A flat steel bar, 31.75 × 7.94 mm and cold-drawn to h11, slides 406 mm up and down the side of a mast to lower a sensor into the sea. This part holds the bar against the mast. Measure from the part's centre on its seat, a plastic liner that the bar also runs on.
- Six steel standoffs, 7.1 mm in diameter, rise 7.6 above the seat at ±25.5 across and 0 and ±53 along. M5 screws with washers go into them.
- The bar brings 60 N m in its wide plane or, when the sea pushes from abeam, 44 N m in its thin one. Bar tilt from play should stay under 0.2 degrees.
- End stops on the bar strike the ends with up to 750 N.
- Fittings on the bar pass 16 above the seat.
- Salt water with sand in it, and no grease.
- 120 a year.

Without grease and in salt water, acetal against stainless is the safe pair: it slides dry and takes up little water. I mill it from plate.

For a full-size bar the slot is 32.05 × 8.24 mm, so the bar has 0.15 mm at each face and edge. Over a length of 125 mm, 0.3 mm of total play is 0.14 degrees. A bar at the bottom of h11 is 0.16 mm narrower, and in that same slot its 0.46 mm of play would be 0.21 degrees, which misses the limit of 0.2. So I measure each lot of bars first, and mill the slot 0.3 mm wider than the widest of them; that width goes into the model as BAR_W. A bar 0.1 mm narrower than the widest then has 0.4 mm of play, or 0.18 degrees. The slot's height can stay fixed: h11 takes at most 0.09 mm off the bar's thickness, and 0.39 mm of play is 0.18 degrees. Spread along the edge, 60 N m gives 6 × 60,000 / (7.94 × 125²) = 2.9 MPa, which acetal bears easily. About 4 mm of material closes over the bar. Pushed from abeam, the bar presses on it with at most 6 × 44,000 / 125² = 17 N per mm of length. Beside the sand windows each edge of the bar puts half of that on a ledge 3.5 mm wide; even at the ledge's tip this gives 6 × 8.5 × 3.5 / 4² = 11 MPa, which acetal bears too.

The flange is 7.6 mm thick, level with the standoffs, so the screws tighten on steel and barely squeeze the plastic. The middle holes are loose at 7.6 mm. The four corner ones are slots, 7.15 × 7.9, pointing at the centre: they carry the moment but let the plastic swell. Six triangular windows wash sand out.

The model, in CadQuery:

```python
"""Guide."""

import math
import cadquery as cq

BAR_W = 31.75  # full size; for milling, enter the widest bar of the measured lot
BAR_T = 7.938
FACE_PLAY = 0.15
EDGE_PLAY = 0.15
GUIDE_L = 125
GUIDE_W = 64
GUIDE_H = 12.2
GUIDE_BODY_W = 40
GUIDE_FLANGE = 7.6
GUIDE_R = 1.5
GUIDE_HOLE = 7.6
GUIDE_DOWEL = 7.15
GUIDE_DOWEL_SLOT = 7.9
GUIDE_SCREWS = [(s * 25.5, k * 53) for k in (-1, 0, 1) for s in (-1, 1)]
GUIDE_DOWELS = [(x, y, math.degrees(math.atan2(y, x))) for x, y in GUIDE_SCREWS if y]
GUIDE_CELL, GUIDE_WINDOW_Y, GUIDE_WINDOW_H, GUIDE_WINDOW_R = 38, 12.5, 27, 2.2
GUIDE_SLOT_W, GUIDE_SLOT_H = BAR_W + 2 * EDGE_PLAY, BAR_T + 2 * FACE_PLAY
UP = (True, True, False)


def guide_windows():
    """Pairs of triangles that let grit wash out of the guide."""
    w, h, r = GUIDE_WINDOW_Y, GUIDE_WINDOW_H, GUIDE_WINDOW_R
    top = (GUIDE_CELL - 4) / 2
    window = (
        cq.Workplane("XY")
        .polyline([(w, top), (-w, top), (w, top - h)])
        .close()
        .extrude(GUIDE_H)
        .edges("|Z")
        .fillet(r)
    )
    pair = window.union(window.rotate((0, 0, 0), (0, 0, 1), 180))
    return [pair.translate((0, k * GUIDE_CELL, 0)) for k in (-1, 0, 1)]


guide = (
    cq.Workplane("XY")
    .box(GUIDE_W, GUIDE_L, GUIDE_FLANGE, centered=UP)
    .union(cq.Workplane("XY").box(GUIDE_BODY_W, GUIDE_L, GUIDE_H, centered=UP))
    .edges("|Y and >Z")
    .fillet(GUIDE_R)
    .cut(cq.Workplane("XY").box(GUIDE_SLOT_W, GUIDE_L, GUIDE_SLOT_H, centered=UP))
)
for windows in guide_windows():
    guide = guide.cut(windows)

guide = guide.cut(
    cq.Workplane("XY")
    .pushPoints([(x, y) for x, y in GUIDE_SCREWS if not y])
    .circle(GUIDE_HOLE / 2)
    .extrude(GUIDE_FLANGE)
)
for x, y, angle in GUIDE_DOWELS:
    guide = guide.cut(
        cq.Workplane("XY")
        .center(x, y)
        .slot2D(GUIDE_DOWEL_SLOT, GUIDE_DOWEL, angle)
        .extrude(GUIDE_FLANGE)
    )

result = guide
```
